Users open this lid to thread wire into a robot's feeder. It closes half the top and the whole left side of a case 206 mm long.

Measure x from the case's rear end, y to the left from the hinge line, and depth down from the lid's top face. Two hinges lie on top; their M4 screws enter from above at x = 34, 50, 156 and 172, y = 11. A fixed hood, level with the lid, covers the rest of the top; its edge is at y = -1. The case's end walls have their upper left corner cut at 45° by 16 mm. Its sill has its outer face at y = 66.5 and its top edge 139 mm down. A quarter-turn latch with an M16 body sits at x = 91, 124 mm down, and hooks behind the sill.

The feed rolls, x = 66 to 140 and 45 to 105 mm down, should be visible. An acrylic pane lies inside on M3 screws at x = 21 and 161, 45 and 119 mm down. Spatter falls from above. 1,500 a year.

Being lifted by hand all day, the lid should be light but not floppy. It is laser cut from 1.5 mm DC01 steel, folded and powder coated red, so that the part to open is plain to see.

The sheet starts 1 mm from the hinge line, runs flat, turns down the 45° corner and drops as a side panel. That corner matches the end walls and stiffens the panel. The side ends 152 mm down, 13 mm below the sill's edge, so spatter can't fall in there. At both ends of the top a lip hangs about 20 mm down, 2.25 mm clear of the end walls, and sheds what lands there.

Along the hinge line the steel alone would leave a 2 mm slot to the hood, and spatter could fall through it on the wire drive. So a plain silicone strip, 12 mm wide and 1 mm thick, lies under this edge from x = 4 to 202 and y = -6 to 6. After coating it is glued with silicone adhesive to the lid alone, from y = 1 to 6; the rest stays dry, laps 5 mm under the hood and swings out with the lid. When the lid is fitted, it slides in from the left, strip first. The strip stops 2 mm short of the end walls, as it is too thick to pass over them; the 2 mm hole that this leaves at either end is 62 mm from the rolls.

The window is 130 × 70 mm and shows the rolls but for their top 4 mm. A round tongue of metal is left in its lower edge to carry the latch, in a 16.3 mm hole.

The hinge screws go into press nuts, so none of their nuts can drop into the wire drive.

CAD program (FreeCAD, mm):

```python
"""Feeder lid. X runs forward, Y to the left and Z up; the brief's zero (rear end, hinge line, top face) lies at (-222, -50, 283)."""

import math
import FreeCAD as App
import Part
from FreeCAD import Vector

FORE, LEFT, UP = Vector(1, 0, 0), Vector(0, 1, 0), Vector(0, 0, 1)
DOWN = -UP
WAYS = {"x": FORE, "y": LEFT}
CLINCH_D = 5.4  # hole of an M4 press nut
CLEAR = {3: 3.4, 4: 4.5, 5: 5.5, 6: 6.6, 8: 9, 10: 11, 12: 13.5, 16: 18}
FEEDER_REAR = -222
FEEDER_FRONT = -16
FEEDER_TOP = 283
FEEDER_LEFT = 18
SKIN_T = 1.5
HINGE_XS = (-180, -58)
HINGE_Y = -50
LATCH_AT = Vector(-131, FEEDER_LEFT, 159)
LIP_H = 19
LIP_OUT = 3


def outline(*corners):
    """A face through corners (x, y) or (x, y, fillet radius)."""
    points, arcs = [Vector(c[0], c[1], 0) for c in corners], []
    for k, (corner, p) in enumerate(zip(corners, points)):
        if len(corner) < 3 or not corner[2]:
            arcs.append((p, None, p))
            continue
        a = (points[k - 1] - p).normalize()
        b = (points[(k + 1) % len(points)] - p).normalize()
        half = a.getAngle(b) / 2
        leg = corner[2] / math.tan(half)
        middle = p + (a + b).normalize() * (corner[2] * (1 / math.sin(half) - 1))
        arcs.append((p + a * leg, middle, p + b * leg))
    return closed(arcs)


def closed(arcs):
    """A face from arcs (start, middle, end), with lines between them."""
    edges = []
    for (start, middle, end), following in zip(arcs, arcs[1:] + arcs[:1]):
        if middle is not None:
            edges.append(Part.Arc(start, middle, end).toShape())
        if (following[0] - end).Length > 1e-6:
            edges.append(Part.LineSegment(end, following[0]).toShape())
    return Part.Face(Part.Wire(edges))


def oblong(x0, x1, y0, y1, r=0):
    return outline((x0, y0, r), (x1, y0, r), (x1, y1, r), (x0, y1, r))


def strip(t, r, *line):
    """The section of a bent sheet about its middle line."""
    points, sides = [Vector(p[0], p[1], 0) for p in line], ([], [])
    for k, p in enumerate(points):
        a = (p - points[k - 1] if k else points[1] - p).normalize()
        b = (points[k + 1] - p).normalize() if k + 1 < len(points) else a
        mitre, turn = UP.cross(a + b) * (t / 2 / (1 + a.dot(b))), a.cross(b).z
        for side, sign in zip(sides, (1, -1)):
            q = p + mitre * sign
            side.append((q.x, q.y, 0 if abs(turn) < 1e-9 else r if turn * sign > 0 else r + t))
    return outline(*sides[1], *sides[0][::-1])


def prism(sketch, axis, start, end):
    """Extrudes a sketch along an axis: across x it is (Y, Z), across y (X, Z)."""
    turn = {"x": App.Rotation(Vector(1, 1, 1), 120), "y": App.Rotation(FORE, 90)}[axis]
    place = App.Placement(WAYS[axis] * start, turn)
    return sketch.transformed(place.toMatrix()).extrude(WAYS[axis] * (end - start))


def pierce(way, spots, d, depth):
    """Plain holes from one face; way points out of the metal."""
    return [Part.makeCylinder(d / 2, depth, p, -way) for p in spots]


def on_side(y, points):
    return [Vector(x, y, z) for x, z in points]


def at_height(z, points):
    return [Vector(x, y, z) for x, y in points]


WINDOW_SCREWS = on_side(FEEDER_LEFT, [(LATCH_AT.x + x, z) for x in (-70, 70) for z in (164, 238)])
LID_HINGE_SCREWS = at_height(FEEDER_TOP - SKIN_T, [(x + s, HINGE_Y + 11) for x in HINGE_XS for s in (-8, 8)])

# After coating, a silicone strip of 198 x 12 x 1 is glued under the hinge edge; it closes the slot to the hood.
top, side, x = FEEDER_TOP - SKIN_T / 2, FEEDER_LEFT - SKIN_T / 2, LATCH_AT.x
skin = prism(strip(SKIN_T, 2, (HINGE_Y + 1, top), (side - 16, top), (side, top - 16), (side, 131)), "x", FEEDER_REAR, FEEDER_FRONT)
lips = prism(strip(SKIN_T, 2, (FEEDER_REAR - LIP_OUT, top - LIP_H), (FEEDER_REAR - LIP_OUT, top), (FEEDER_FRONT + LIP_OUT, top), (FEEDER_FRONT + LIP_OUT, top - LIP_H)), "y", HINGE_Y + 1, -6)
part = skin.fuse(lips).removeSplitter()

window = prism(oblong(x - 65, x + 65, 164, 234, 4), "y", 10, 20)
window = window.cut(Part.makeCylinder(42 / 2, 12, Vector(x, 9, LATCH_AT.z), LEFT))
part = part.cut(window)

holes = pierce(LEFT, [LATCH_AT], 16.3, SKIN_T)
holes += pierce(LEFT, WINDOW_SCREWS, CLEAR[3], SKIN_T)
holes += pierce(DOWN, LID_HINGE_SCREWS, CLINCH_D, SKIN_T)
part = part.cut(Part.makeCompound(holes))

result = part.removeSplitter()
Part.show(result)
```
